At each end of a robot's traverse, a crash buffer stops a 288 kg carriage that may arrive at 2 m/s. We need the upright that holds this buffer.

Datum: the top of a steel base plate, and the plane of the buffer's back.
- The buffer's axis lies 45 mm above the plate. It is 80 mm in diameter and 60 mm long, with one M12 stud 24 mm long.
- The base reaches 28 mm in front of the datum plane.
- An eye bolt with a 50 mm collar stands 72 mm behind it. Its ring is 90 mm wide, with its middle 46 mm above the plate, and needs room to turn as it is screwed in.
- Two screw heads, 16 mm in diameter, sit 75 mm to each side of the middle, 2 mm behind the plane.

The buffer absorbs up to 600 J. Reckon with 40 mm of evenly rising resistance, so about 30 kN at the end. The upright must not bend. 80 a year.

A 30 kN push 45 mm above the base gives 1.35 kN m at the lug's foot. With a section 100 mm wide and 25 mm thick, the stress is 1.35 × 10⁶ / (100 × 25² / 6) = 130 MPa, against about 225 MPa for S235 of this thickness. At 16 mm it would be 316 MPa, and the lug would bend.

So the lug is a 25 mm plate, cut by laser and welded to its base. The thickness also takes the whole 24 mm stud in a through M12 thread, without a nut near the eye bolt. The collar stays 22 mm clear of the lug's back, but the ring passes it with only 72 − 45 − 25 = 2 mm to spare, so the lug can't be made thicker toward the eye bolt.

The 100 mm width backs the buffer with 10 mm to spare on each side and passes between the screw heads. At 75 mm high, the lug leaves the buffer's top 10 mm unbacked. The upper corners are rounded to 25 mm.

The weld is a fillet of 5 mm throat all round the foot. It stands 7 mm high, but the buffer's rim begins 5 mm above the base, so the front fillet must be ground down to 4 mm over its middle 40 mm, or the buffer won't lie flat. There its throat is still 3.5 mm. The front fillet then has 60 × 5 + 40 × 3.5 = 440 mm² to carry 1.35 × 10⁶ / 25 = 54 kN, which is 123 MPa, against about 208 MPa for a fillet weld in S235.

The part in OpenSCAD (millimetres):

```openscad
// Stop lug.
//
// x runs across the lug and y up from the base plate's top. The lug's back lies at z = 0, and the buffer's back at z = 25.

$fn = 96;
eps = 0.01;

TRAVERSE_BUFFER = [80, 60, 12, 24];
BEAM_H = 200;
BEAM_Z = 750;
BEAM_TOP = BEAM_Z + BEAM_H;
STOP_BASE = [160, 200, 25];
STOP_LUG = [100, 75, 25];
STOP_BUFFER_Z = 1020;

w = STOP_LUG[0];
h = STOP_LUG[1];
t = STOP_LUG[2];

module outline() {
    hull() {
        translate([-w / 2, 0])
            square([w, h - t]);
        for (side = [-1, 1])
            translate([side * (w / 2 - t), h - t])
                circle(r = t);
    }
}

module stop_lug_hole() {
    translate([0, STOP_BUFFER_Z - BEAM_TOP - STOP_BASE[2], -eps])
        cylinder(d = TRAVERSE_BUFFER[2], h = t + 2 * eps);
}

difference() {
    linear_extrude(height = t)
        outline();
    stop_lug_hole();
}
```
